This piece joins the machine's arbor to a tapping head. It drives the forward clutch with 6 N m and, in reverse, the aluminium housing with 10.5 N m. Zero is its front face; plus runs toward the machine.

- Housing: bore 25.00 mm, 0 to 9. Its end face pushes rearward with up to 100 N. An M3 screw in it, with a 2 mm dog, points inward at 4.5.
- Clutch driver: 16.5 mm body, three lugs of 1.75 mm radius centred on an 8.25 mm radius, 0 to 7. It must retreat 2 mm and no more.
- Driver spring: 16 mm outside, 14.2 mm inside, 7 to 14.
- Spindle end: 11.96 mm, comes in as far as 12.
- Guide rod: on the axis, 4.02 mm across where it is held, from 13 to 17, with a head 0.8 mm high behind.
- Arbor: 7/8-20 UNEF, 11.5 mm long; its 27 mm collar seats at 29.5.

A 24 mm open spanner must hold it. Cutting oil reaches the outside. Make 1,500 yearly.

Everything sits on one axis, so the mount is turned and bored from 42CrMo4, then milled and blackened.

The skirt is 25.07 mm, shrunk 0.07 mm tight into the housing. I estimate 50 N m of grip against 10.5; to be tested. The 27 mm neck forms a shoulder that takes the thrust. The set screw's groove runs all round, so the screw finds it at any angle.

Three slots, open at the front, take the driver's lugs. They are 9 mm deep, so the 7 mm driver stops after 2 mm. Between slot and groove 1.4 mm of wall remains.

The pocket is 13 mm deep, 1 mm more than the spindle needs. The spring has to reach 14 mm, so it stands in a trench 1 mm deep round the rod's seat, and the rod keeps its full 4 mm of hold.

The 24 mm flats leave 0.85 mm over the thread's relief. Shear there is about 10,500 / (2 × 420 × 0.85) = 15 MPa.

The model, in CadQuery:

```python
"""Mount."""

import cadquery as cq

BREAK = 0.3  # broken edges
LEAD = 0.6  # chamfer of the neck
SHRINK = 0.07
FREE = 0.25  # play of hardened faces that are not ground
DOGS = 3
NEUTRAL = 1.5
CUSHION = 2
DRIVE_PIN_D = 3.5
DRIVER_D = 16.5
FORWARD_L = 7
REVERSE_L = 6
LUG_R, LUG_ROOT, LUG_ANGLE = 1.75, 1.6, 80
DRIVER_SPRING = dict(wire=0.9, outer=16, active_coils=2, free_length=12, fitted_length=7)
TRENCH_W, TRENCH_L, TRENCH_FLOOR = 3, 1, FORWARD_L + DRIVER_SPRING["fitted_length"]  # the forward driver's spring stands in a trench round the rod's seat
POCKET_D, POCKET_L, GROOVE_L = DRIVER_D + FREE, TRENCH_FLOOR - TRENCH_L, FORWARD_L + CUSHION
Z_ARBOR = 61
Z_REVERSE = 20.5
Z_THRUST = Z_REVERSE + REVERSE_L
Z_MOUNT = Z_THRUST + DRIVE_PIN_D + NEUTRAL
BODY_L = 40.5
SKIRT_D = 25
LOCK_Z = 36
NECK_D, NECK_AF, NECK_FLAT = 27, 24, (14.5, 27)
ARBOR_THREAD = 22.225
STUB_L = 11.5
MOUNT_L, SKIRT_L, ROD_D = Z_ARBOR - Z_MOUNT, BODY_L - Z_MOUNT, 4
WEB_TOP = MOUNT_L - STUB_L - 1
MOUNT_RELIEF = (22.3, WEB_TOP, WEB_TOP + 2)
TRENCH = (POCKET_D - 2 * TRENCH_W, POCKET_L, TRENCH_FLOOR)
LOCK_GROOVE = (23, LOCK_Z - Z_MOUNT - 1.1, LOCK_Z - Z_MOUNT + 1.1)  # the set screw finds it however the mount is turned


def band(d, start, end, other):
    """A plain ring or groove between two diameters."""
    return (
        cq.Workplane("XY", origin=(0, 0, start))
        .circle(max(d, other) / 2)
        .circle(min(d, other) / 2)
        .extrude(end - start)
    )


def lugged(play=0, angle=LUG_ANGLE):
    """Outline of a driver with its three lugs, or with play, of the pocket that it slides in."""
    return (
        cq.Sketch()
        .circle((DRIVER_D + play) / 2)
        .parray(DRIVER_D / 2, angle, 360, DOGS)
        .circle(LUG_R + play / 2)
        .reset()
        .clean()
        .vertices()
        .fillet(LUG_ROOT - play / 2)
        .reset()
    )


# skirt and neck
mount = (
    cq.Workplane("XY")
    .circle((SKIRT_D + SHRINK) / 2)
    .extrude(SKIRT_L)
    .faces("<Z")
    .chamfer(BREAK)
    .faces(">Z")
    .workplane()
    .circle(NECK_D / 2)
    .extrude(MOUNT_L - SKIRT_L)
    .faces(">Z")
    .chamfer(LEAD)
)

# arbor thread and rod's seat from the top, driver's pocket from below
mount = (
    mount.faces(">Z")
    .workplane()
    .cboreHole(ROD_D, ARBOR_THREAD, MOUNT_L - WEB_TOP)
    .cut(cq.Workplane("XY").circle(POCKET_D / 2).extrude(POCKET_L))
)

for groove in (MOUNT_RELIEF, TRENCH):
    mount = mount.cut(band(*groove, POCKET_D))
mount = mount.cut(band(*LOCK_GROOVE, NECK_D))

mount = mount.cut(cq.Workplane("XY").placeSketch(lugged(FREE, -LUG_ANGLE)).extrude(GROOVE_L))

# flats of the neck
flat_x = (NECK_AF + NECK_D) / 2
mount = mount.cut(
    cq.Workplane("XY", origin=(0, 0, NECK_FLAT[0]))
    .pushPoints([(flat_x, 0), (-flat_x, 0)])
    .rect(NECK_D, NECK_D)
    .extrude(NECK_FLAT[1] - NECK_FLAT[0])
)

result = mount
```
